- Closes the battery bay in a toy's underside. Opens only with a screwdriver; the screw must stay with the door.
- Datum: middle of the bay; heights up from the underside.
- Opening in the base: 47.6 × 59.4 mm, 1.6 mm deep to a ledge, with a round-ended bay 11.4 mm wide running out to Y +41.
- Nut for an M2.5 × 6 pan-head screw (head 5 mm wide, 2.1 mm high) at Y +35.3, height 6.2. Round it a socket, 8.8 mm at height 3.8, widening downward; a retaining washer 0.5 mm thick goes above that.
- At the other end, two pockets 8.6 mm wide at X ±7.4 reach to Y -33.9 above the base's 1.6 mm floor, which starts at Y -30.3 there. The bay's end wall passes over them at height 3.3.
- Three AA cells, 69 g together, lie along Y at 14.8 mm pitch, their lowest line at height 2.
- Must lie flush.
- 100,000 a year.

One screw is enough if the far end hooks in. Two tongues, 8 mm wide, reach 2.2 mm past the edge and lie on top of the base's floor. The door is tilted in, swung shut and screwed at the ear.

It is injection moulded ABS, 1.6 mm thick to lie flush in the opening, with 0.2 mm of play all round. The two tongues, close together in the middle of the edge, hold that side down; its corners rely on the plate's stiffness.

A pan head would stand out of so thin a plate, so the ear carries a cup that rises to 3.8 mm and fits the socket. The head sits 2.4 mm deep, 0.3 mm below the surface, on 1.4 mm of plastic. The hole is 2.9 mm, and the washer behind the cup keeps the screw in the door.

Inside, two ribs, 1.1 mm thick and 2.5 mm high, run between the cells and stiffen the plate against their weight in a fall.

The model, in CadQuery:

```python
"""Battery door. The origin is the middle of the bay, 7 mm below the underside, which lies at Z 7."""

import math
import cadquery as cq

WALL = 1.6
DRAFT = 1
LEAD_IN = 0.3
BASE_Z = 7
FLOOR_Z = BASE_Z + WALL
CELL_PITCH = 14.8
BAY_W = 56.6
DOOR_L, DOOR_W = 47.2, 59
DOOR_EAR_Y, DOOR_EAR_D, DOOR_CUP_D, DOOR_CUP_Z = 35.3, 11, 8.4, 10.8
DOOR_SCREW_D = 2.5
DOOR_HEAD_D = 5
DOOR_HEAD_Z = 9.4
DOOR_TONGUE_W, DOOR_TONGUE_REACH = 8, 2.2


def lean(height, draft=DRAFT):
    return height * math.tan(math.radians(draft))


def peg(d, z0, z1, draft):
    """A round peg on the ear's axis, narrowing by the draft from height z0 to z1."""
    return (
        cq.Workplane("XZ", origin=(0, DOOR_EAR_Y, 0))
        .polyline([(0, z0), (d / 2, z0), (d / 2 - lean(abs(z1 - z0), draft), z1), (0, z1)])
        .close()
        .revolve(360, (0, 0, 0), (0, 1, 0))
    )


def make_battery_door():
    ear = (
        cq.Workplane("XY", origin=(0, 0, BASE_Z))
        .center(0, DOOR_EAR_Y - DOOR_EAR_D / 2)
        .slot2D(2 * DOOR_EAR_D, DOOR_EAR_D, 90)
        .extrude(WALL)
    )
    door = (
        cq.Workplane("XY", origin=(0, 0, BASE_Z))
        .box(DOOR_L, DOOR_W, WALL, centered=(True, True, False))
        .edges("|Z")
        .fillet(0.8)
        .union(ear)
        .union(peg(DOOR_CUP_D, FLOOR_Z, DOOR_CUP_Z, 3))
        .cut(peg(DOOR_HEAD_D + 0.6, BASE_Z, DOOR_HEAD_Z, DRAFT))
        .cut(peg(DOOR_SCREW_D + 0.4, DOOR_HEAD_Z, DOOR_CUP_Z, 0))
    )

    # tongues, and ribs between the cells
    edge, top = -DOOR_W / 2, FLOOR_Z + 1.3
    tongue = (
        cq.Workplane("YZ")
        .polyline([
            (edge + 3, FLOOR_Z),
            (edge + 2, top),
            (edge - DOOR_TONGUE_REACH, top),
            (edge - DOOR_TONGUE_REACH, FLOOR_Z + LEAD_IN),
            (edge - 1.5, FLOOR_Z + 0.05),
            (edge, FLOOR_Z + 0.05),
            (edge, FLOOR_Z),
        ])
        .close()
        .extrude(DOOR_TONGUE_W / 2, both=True)
    )
    rib = (
        cq.Workplane("XY", origin=(0, 0, FLOOR_Z))
        .rect(1.1, BAY_W - 16)
        .extrude(2.5, taper=DRAFT)
    )
    for x in (CELL_PITCH / 2, -CELL_PITCH / 2):
        door = door.union(tongue.translate((x, 0, 0))).union(rib.translate((x, 0, 0)))
    return door


result = make_battery_door()
```
